A switch pole has a clear, hinged label cover on the lower half of its front. This part covers the housing there and carries the hinge. Depths run forwards from the rail's face, heights from the rail's centre.

- The label cover's two ears have inner faces 16.3 mm either side of the pole's middle. They are 1.2 thick, round to 1.6 radius, with 1.2 mm holes at depth 54.5, height −20.9.
- Grooves 1.1 wide and 0.3 deep in the ears can hold it shut or open, 90 degrees apart. The groove for shut runs out at the ear's rear edge, where it deepens to 0.5 to lead a pivot in.
- The ears spread to snap on; no loose pins.
- The housing core is at depth 55.7 in front and height −21.4 below. To clear the hinge, its lower front corner is cut away across the whole pole, forward of depth 52.6 and below height −19, with a 1.6 radius inside. A 1.5 mm shoulder wall stands at depths 42.5 to 44, and side shells close last.
- The frame has a 1.4 mm slot at height −11.
- Above this part, the handle's drum, 7 in radius, turns about depth 52.3, height 0. Its 4.9 mm thick grip swings 32 degrees down.
- 200,000 a year. Pole pitch is 35.6 mm, and the board's window ends at height −23.

The hinge decides this part. Its lower corners are cut back to form two knuckles, and a 1 mm stub pivot, 0.6 mm long, stands on each. The stubs are chamfered so that the ears ride over them.

The knuckles sit 16.4 mm from the middle, 0.1 mm wider than the ears, so the ears always press on them. A sloped nub, 0.15 mm high, then clicks into the grooves at both ends of the swing. A 1.5 mm wall backs each pivot.

The rest is a thin injection-moulded cover in flame-retardant polycarbonate, 1.2 mm in front and 1 mm below. A flange behind the shoulder wall is trapped when the shells close, and a 1 mm rib in the frame's slot steadies the upper edge. No screw or clip is needed.

CAD program (OpenSCAD, mm):

```openscad
// Lower cap. x = 0 is the pole's middle, y = 0 the rail's face and z = 0 the rail's centre.
// The front lies toward -y, so the brief's depths are negative here. cap() is drawn upside down, and lower() mirrors it.

$fn = 96;

MODULE = 17.8;
WALL = 1.5;
PARTITION = 1.8;
DRAFT = 0.6;
FIT = 0.12;
PLAY = 0.2;
SLOPE = tan(DRAFT);
HALF_H = 41;
// DIN 43880 nose, 45 high
SHOULDER = -44;
NOSE_FRONT = -57;
NOSE_SAG = 1;
NOSE_H = 22.5;
AXIS_Y = -52.3;
CAP_T = 1.2;
SKIRT_T = 1;
CAP_R = 1.5;
CAP_EDGE = 6.4;
CAP_TAIL = -41.3;
CAP_RIB_Z = 11;
PIVOT_Y = -54.5;
PIVOT_Z = -20.9;
PIVOT_D = 1.2;
PIVOT_L = 0.6;
PIVOT_CHAMFER = 0.2;
EAR_R = 1.6;
COVER_X = 17.5;
COVER_T = 1.2;
COVER_FRONT = -59;
KNUCKLE_X = COVER_X - COVER_T + 0.1;  // spreads each ear by 0.1, so that it presses on the nub's flanks
GROOVE_W = 1.1;
NUB_H = 0.15;
NUB_ANGLE = 35;
eps = 0.01;

// A rectangle between its limits.
module area(u0, u1, v0, v1) {
    translate([u0, v0]) square([u1 - u0, v1 - v0]);
}

// Extrudes a side view, drawn in y and z, from x0 to x1.
module along_x(x0, x1) {
    translate([x0, 0, 0]) rotate([90, 0, 90]) linear_extrude(x1 - x0) children();
}

module both_sides() {
    children();
    mirror([1, 0, 0]) children();
}

// The bowed side view of the nose, set in from its front and its top. It runs back to y = 0.
module nose(front = 0, top = 0) {
    edge = NOSE_FRONT + NOSE_SAG + front;
    z0 = NOSE_H - top + (edge - SHOULDER) * SLOPE;
    z1 = NOSE_H - top - SHOULDER * SLOPE;
    bow_r = (z0 * z0 + NOSE_SAG * NOSE_SAG) / (2 * NOSE_SAG);
    half_angle = asin(z0 / bow_r);
    steps = 12;
    polygon(concat(
        [for (i = [-steps:steps])
            let (a = half_angle * i / steps)
            [NOSE_FRONT + front + bow_r * (1 - cos(a)), bow_r * sin(a)]],
        [[0, z1], [0, -z1]]
    ));
}

module ear_room() {
    back = PIVOT_Y + EAR_R + 0.3;
    top = PIVOT_Z + EAR_R + 0.3;
    hull() {
        area(COVER_FRONT, back - EAR_R, -NOSE_H - 1, top);
        area(COVER_FRONT, back, -NOSE_H - 1, top - EAR_R);
        translate([back - EAR_R, top - EAR_R]) circle(EAR_R);
    }
}

module cap_section() {
    intersection() {
        difference() {
            offset(r = CAP_R) offset(delta = -CAP_R) nose();
            nose(CAP_T, SKIRT_T);
        }
        polygon([[NOSE_FRONT - 1, 10], [NOSE_FRONT + 0.8, CAP_EDGE], [CAP_TAIL, CAP_EDGE],
                 [CAP_TAIL, HALF_H], [NOSE_FRONT - 1, HALF_H]]);
    }
    area(SHOULDER + WALL + 0.1, CAP_TAIL, NOSE_H - 0.5, NOSE_H + WALL);
}

module cap_plan() {
    edge = MODULE - FIT;
    front_edge = edge - (SHOULDER - NOSE_FRONT) * SLOPE;
    polygon([[-front_edge, NOSE_FRONT], [front_edge, NOSE_FRONT],
             [edge, SHOULDER - FIT], [edge - WALL, SHOULDER - FIT], [edge - WALL, 0],
             [WALL - edge, 0], [WALL - edge, SHOULDER - FIT], [-edge, SHOULDER - FIT]]);
}

// Front plate and skirt. A flange hooks behind the shoulder, and a rib enters the frame.
module cap() {
    intersection() {
        along_x(-MODULE, MODULE) cap_section();
        linear_extrude(HALF_H) cap_plan();
    }
    along_x(-PARTITION, PARTITION)
        area(NOSE_FRONT + 1, AXIS_Y - 1, CAP_RIB_Z - 0.5, CAP_RIB_Z + 0.5);
}

// A stud along x, chamfered at its tip.
module pivot() {
    r = (PIVOT_D - PLAY) / 2;
    translate([KNUCKLE_X, PIVOT_Y, PIVOT_Z]) rotate([0, 90, 0])
        rotate_extrude()
            polygon([[0, -eps], [r, -eps], [r, PIVOT_L - PIVOT_CHAMFER],
                     [r - PIVOT_CHAMFER, PIVOT_L], [0, PIVOT_L]]);
}

module nub() {
    base = GROOVE_W / 2;
    tip = base - NUB_H / tan(NUB_ANGLE);
    translate([0, PIVOT_Y + EAR_R, 0]) rotate([90, 0, 0])
        linear_extrude(EAR_R)
            translate([KNUCKLE_X, PIVOT_Z])
                polygon([[-eps, -base], [0, -base], [NUB_H, -tip],
                         [NUB_H, tip], [0, base], [-eps, base]]);
}

module lower() {
    difference() {
        union() {
            mirror([0, 0, 1]) cap();
            // pivot blocks, trimmed to KNUCKLE_X by the ear room
            both_sides()
                along_x(KNUCKLE_X - WALL, KNUCKLE_X + eps)
                    area(PIVOT_Y - 1, PIVOT_Y + EAR_R, PIVOT_Z - 1, PIVOT_Z + 1);
        }
        both_sides()
            along_x(KNUCKLE_X, KNUCKLE_X + 2) ear_room();
    }
    both_sides() {
        pivot();
        nub();
    }
}

lower();
```
